Two of a toy quadcopter's four rotors turn clockwise seen from above, and this is their propeller: 400,000 a year. It must lift 15.5 g at about 26,000 rpm, and 26 g in bursts, inside a round opening of 25.5 mm radius.

It sits directly on a motor shaft 1 mm in diameter. Measured from the hub's lower end, the shaft reaches up to z 5, and a fixed cap 11.2 mm across lies 0.6 mm below. The motor gives at most 1.55 mN m. Fingers must be able to pull the propeller off and push on a new one, and the user must be able to tell it from the anticlockwise kind; the arm below carries one small pip for this hand. Blades will hit furniture.

With 2.5 mm left to the opening, the diameter is 46 mm. Two blades twist from 31° at the root to 11° at the tip, and are widest, 8.5 mm seen from above, at half radius. PP bends on impact instead of breaking. The blades are 0.8 to 1.0 mm thick and their edges 0.5 mm, so that injection moulding fills them.

Only a press fit holds the hub. The lower bore is 1.04 mm and guides the shaft; the last 2 mm are 0.91 to 0.97 mm and grip it. The motor's 1.55 mN m at 0.5 mm radius is 3.1 N. Over 6.3 mm² with a friction of 0.3, that needs 1.6 MPa of pressure, which even the loosest fit should give. The short grip is there so that fingers can pull it off; that force must be tested at the tight limit.

The 7.8 mm hub is cored out round the boss, which avoids a thick lump. One pip under each blade matches the arm's.

CAD program (CadQuery, mm):

```python
"""Propeller CW."""

from math import radians, tan
import cadquery as cq

WALL = 0.7  # the hub, and the cap below it
DRAFT = 1.0
PLAY = 0.1
POD_TOP = 27.8
POD_DISH = 0.6
PIP_D = 1
PIP_H = 0.3
BLADE_PIP_R = 7
SHAFT_L = 7
MOTOR_TOP = POD_TOP - POD_DISH - WALL - PLAY
PROP_D, HUB_D, HUB_Z, HUB_H, HUB_DOME, PROP_BORE = 46, 7.8, 28.4, 5.2, 2.4, 0.95
PROP_GRIP, PROP_GUIDE = 2, 1.04  # only the bore's last part grips, so that fingers can pull the propeller off
PROP_BORE_TOP = MOTOR_TOP + SHAFT_L - HUB_Z
BLADE = [(3.3, 2.1, 2.8, 4.7, 31, 1.0), (7, 3.2, 3.9, 4.8, 27, 0.95), (11.5, 3.9, 4.6, 4.8, 21, 0.9), (16, 3.2, 3.5, 4.7, 16, 0.85),
         (20, 2.3, 2.3, 4.7, 13, 0.8), (PROP_D / 2 - 0.1, 1.5, 1.5, 4.7, 11, 0.8)]
BLADE_EDGE = 0.5  # thick enough to fill


def lean(height, angle=DRAFT):
    """How far a drafted face moves in over that height."""
    return height * tan(radians(angle))


def pip(x, z):
    """The mark of a rotor's hand, which hangs under a face at z."""
    return cq.Workplane(obj=cq.Solid.makeCone(
        PIP_D / 2, PIP_D / 2 + lean(2 * PIP_H, 10), 2 * PIP_H, pnt=cq.Vector(x, 0, z - PIP_H)))


def chord(row):
    """The leading and the trailing edge (y, z) of a blade's section."""
    _, ahead, behind, height, pitch, _ = row
    return cq.Vector(ahead, height), cq.Vector(-behind, height - (ahead + behind) * tan(radians(pitch)))


sections = []
for row in BLADE:
    lead, trail = chord(row)
    along, edge = (lead - trail).normalized(), BLADE_EDGE / 2
    up = cq.Vector(-along.y, along.x)
    crown = (lead + trail) * 0.5 + up * (row[5] - edge)
    sections.append(
        cq.Workplane("YZ", origin=(row[0], 0, 0))
        .moveTo(lead.x, lead.y + edge)
        .threePointArc((crown.x, crown.y), (trail.x, trail.y + edge))
        .lineTo(trail.x, trail.y - edge)
        .lineTo(lead.x, lead.y - edge)
        .close()
        .val()
    )
blade = cq.Workplane(obj=cq.Solid.makeLoft(sections))

# the pip sits at the blade's second section
_, ahead, _, height, pitch, _ = BLADE[1]
under = height - lean(ahead, pitch) - BLADE_EDGE / 2
blade = blade.union(pip(BLADE_PIP_R, under - PLAY / 2))

bore_top, r = PROP_BORE_TOP, HUB_D / 2
prop = (
    cq.Workplane("XZ")
    .moveTo(0, 0)
    .lineTo(r - lean(HUB_H), 0)
    .lineTo(r, HUB_H)
    .radiusArc((0, HUB_H + HUB_DOME), -(r**2 + HUB_DOME**2) / (2 * HUB_DOME))
    .close()
    .revolve(360, (0, 0), (0, 1))
    .union(blade)
    .union(blade.rotate((0, 0, 0), (0, 0, 1), 180))
)

# the hub is cored out round the boss that grips the shaft
core = (
    cq.Workplane("XZ")
    .polyline([(1.2, 0), (r - WALL - 0.1, 0), (r - WALL - 0.2, HUB_H - 0.3), (1.9, HUB_H + 1), (1.3, HUB_H + 1.1)])
    .close()
    .revolve(360, (0, 0), (0, 1))
)
bore = (
    cq.Workplane("XZ")
    .polyline([(0, 0), (PROP_GUIDE / 2 + 0.3, 0), (PROP_GUIDE / 2, 0.4), (PROP_GUIDE / 2, bore_top - PROP_GRIP - 0.2),
               (PROP_BORE / 2, bore_top - PROP_GRIP), (PROP_BORE / 2, bore_top), (0, bore_top)])
    .close()
    .revolve(360, (0, 0), (0, 1))
)

result = prop.cut(core).cut(bore).mirror("XZ")
```
